Under the turning joint of a robot's turret hangs a slip ring of 65 g, and this part holds its body still against less than 0.1 N m of drag; 20 a year, in a dry hull. Above are three M3 spacers on a 68 mm circle. The slip ring's 44 mm flange comes up against the part from below, with three M3 screws on a 35 mm circle, and its 14 mm rotor turns through the middle; two cable leads 5 mm thick rise past it, 32 mm from the axis, and all of it must pass a 104 mm opening.

The load is next to nothing; what matters is leaving the two leads a way past. A full disc out to the spacers would block them, so the plate is a 46 mm disc with three arms, each 11 mm wide. The leads go up between the arms, about 6 mm clear of the disc.

It is laser-cut from 5052 sheet, flat, with nothing to bend. The thickness is 3 mm because the slip ring's M3 screws thread straight into it: that gives six turns, plenty for 65 g, and saves nuts that nobody could reach from above.

The three threads lie on the arms' centre lines, with full metal round them. The arms end in 3.4 mm clearance holes for the spacers' screws, and reach 79 mm across, which passes the opening easily. An 18 mm hole in the middle leaves the rotor 2 mm all round.

CAD program (build123d, mm):

```python
"""Slip ring plate."""

from math import cos, radians, sin
from build123d import *

PITCH = {2.5: 0.45, 3: 0.5, 4: 0.7, 5: 0.8, 6: 1, 12: 1.75, 25: 1.5}  # ISO 261, coarse; EN 60423
CLEAR = {2.5: 2.9, 3: 3.4, 4: 4.5, 5: 5.5, 6: 6.6}  # ISO 273, medium
JOINT_BOARD_PCD = 68
SLIP_PLATE_T = 3
SLIP_PCD = 35
Z = Vector(0, 0, 1)
CUT = Mode.SUBTRACT


def polar(r, angle):
    return r * cos(radians(angle)), r * sin(radians(angle))


def circle_of(d, count, start=0):
    return [polar(d / 2, start + 360 * k / count) for k in range(count)]


def at(point, out):
    """A place on a face, with its z pointing out of the metal."""
    return Plane(origin=point, z_dir=out).location


def on(points, z, out=Z):
    return [at((x, y, z), out) for x, y in points]


def drill(places, d, depth):
    with Locations(*places):
        Cylinder(d / 2, depth, align=(Align.CENTER, Align.CENTER, Align.MAX), mode=CUT)


def tap(places, d, depth, blind=True):
    drill(places, d, depth)
    if blind:
        drill(places, d - PITCH[d], depth + 2 * PITCH[d])


with BuildPart() as part:
    with BuildSketch():
        Circle(23)
        with PolarLocations(JOINT_BOARD_PCD / 4, 3):
            SlotCenterToCenter(JOINT_BOARD_PCD / 2, 11)
        Circle(9, mode=CUT)
    extrude(amount=SLIP_PLATE_T)
    drill(on(circle_of(JOINT_BOARD_PCD, 3), SLIP_PLATE_T), CLEAR[3], SLIP_PLATE_T)
    tap(on(circle_of(SLIP_PCD, 3), SLIP_PLATE_T), 3, SLIP_PLATE_T, blind=False)

result = part.part
```
